- Half of a hollow, egg-shaped float that swings on a pool cleaner and turns it back from the surface. This half carries the hinge.
- Datum: the hinge axis, at the middle of the hinge.
- Hinge barrel on the cleaner: 18 mm wide.
- Hinge pin: 4.6 mm in diameter, 3.8 mm beyond 9 mm on the far side. Its near head, 6.6 x 1.2 mm, must not stand proud; its far head closes on a face 13.1 mm from the middle.
- Other half: meets this one 59.5 mm from the hinge; outside 55 mm in diameter, with a 56.6 mm band at the seam. Its tongue enters by 3.2 mm and is 53.8 mm in diameter at the root, 52.9 mm at the tip.
- The two halves together need about 1.3 N of lift from the air inside.
- Watertight at 3 m depth. Loads: a 10 N knock sideways at the far end, 112 mm out; 25 N along the float if somebody lifts the cleaner by it.
- Sunlight and chlorine. Yearly need: 100,000.

PP is lighter than water and welds well to a cap of the same plastic, so the float needs no seal. The wall is 2 mm. At 3 m the pressure of 30 kPa gives roughly 0.03 x 26.5 / 2 = 0.4 MPa, and the air in the closed egg lifts about 1.35 N.

The rebate for the tongue is 53.2 mm in diameter, 0.3 mm a side tighter than the tongue's root. That overlap melts into a shear joint. It is 3.7 mm deep, which leaves 0.5 mm for flash. The rebate would leave only 0.9 mm of wall, so a raised band brings it to 1.7 mm along the weld and gives the welding tool a shoulder.

Two ears, 3.8 mm thick, straddle the barrel with 0.3 mm a side. The near one is counterbored for the pin's head; the far one has a 4 mm hole with a lead-in. The side knock puts 10 x 112 / 22.4 = 50 N on each ear; with the knock's own push on one ear, its root sees about 6 MPa.

It is injection moulded, parted at the band, with side pins for the holes.

CAD program (CadQuery, mm):

```python
"""Float base."""

import cadquery as cq

play = 0.3
lead_in = 0.5
barrel_half = 9
egg_length, egg_r, egg_wall, egg_from = 105, 27.5, 2, 7
band_w, band_r = 2.5, 28.3
tongue_t, weld_depth, tongue_pilot, flash_trap = 1.1, 2, 1.2, 0.5
ear_t, ear_r = 3.8, 5
pin_d, pin_tip_d, pin_head = 4.6, 3.8, (6.6, 1.2)

egg_middle = egg_from + egg_length / 2
ear_out = barrel_half + play + ear_t


def turned(corners, plane="XZ"):
    """A section (u, radius) turned about the plane's x axis."""
    return cq.Workplane(plane).polyline(corners).close().revolve(360, (0, 0, 0), (1, 0, 0))


def half_egg(inset):
    """Half of the float, along X from its hinge."""
    return (
        cq.Workplane("XZ")
        .moveTo(egg_middle, 0)
        .lineTo(egg_middle, egg_r - inset)
        .ellipseArc(egg_length / 2 - inset, egg_r - inset, 90, 180)
        .close()
        .revolve(360, (0, 0, 0), (1, 0, 0))
    )


def ear_hole():
    """The pin's head sinks into the near ear, its tip goes through the far one; the near core pin also forms the far ear's lead-in."""
    r, tip, head = pin_d / 2 + 0.1, pin_tip_d / 2 + 0.1, pin_head[0] / 2 + 0.1
    sunk, inside = pin_head[1] - ear_out, ear_out - ear_t + 0.1
    return turned(
        [
            (-ear_out - 1, 0),
            (-ear_out - 1, head),
            (sunk, head),
            (sunk, r),
            (inside, r),
            (inside + lead_in, tip),
            (ear_out + 1, tip),
            (ear_out + 1, 0),
        ],
        "YZ",
    )


def egg_band():
    """Half of the band round the seam: the shoulder on which the welding horn, or its nest, bears."""
    edge, inner = egg_middle - band_w, egg_r - egg_wall + 0.5
    return turned([(edge, inner), (edge, band_r - 0.1), (egg_middle, band_r), (egg_middle, inner)])


def make_float_base():
    rebate, floor = egg_r - egg_wall + tongue_t, egg_middle - weld_depth - tongue_pilot - flash_trap
    base = half_egg(0).union(egg_band())

    # two ears
    reach = egg_from + 11
    ear_top = (
        cq.Workplane("XY")
        .polyline(
            [
                (reach, ear_out - ear_t - 0.15),
                (reach, ear_out + 0.2),
                (-ear_r - 1, ear_out - 0.15),
                (-ear_r - 1, ear_out - ear_t + 0.2),
            ]
        )
        .close()
        .extrude(10, both=True)
    )
    ear = (
        cq.Workplane("XZ")
        .polyline([(reach, ear_r + 0.4), (-ear_r, ear_r - 0.1), (-ear_r, 0.1 - ear_r), (reach, -ear_r - 0.4)])
        .close()
        .extrude(-20)
        .edges("|Y and <X")
        .fillet(ear_r - 0.3)
        .intersect(ear_top)
    )
    base = base.union(ear).union(ear.mirror("XZ")).cut(ear_hole())

    # the room inside, and the rebate for the cap's tongue
    base = base.cut(half_egg(egg_wall))
    return base.cut(turned([(floor, 0), (floor, rebate - 0.04), (egg_middle, rebate), (egg_middle, 0)]))


result = make_float_base()
```
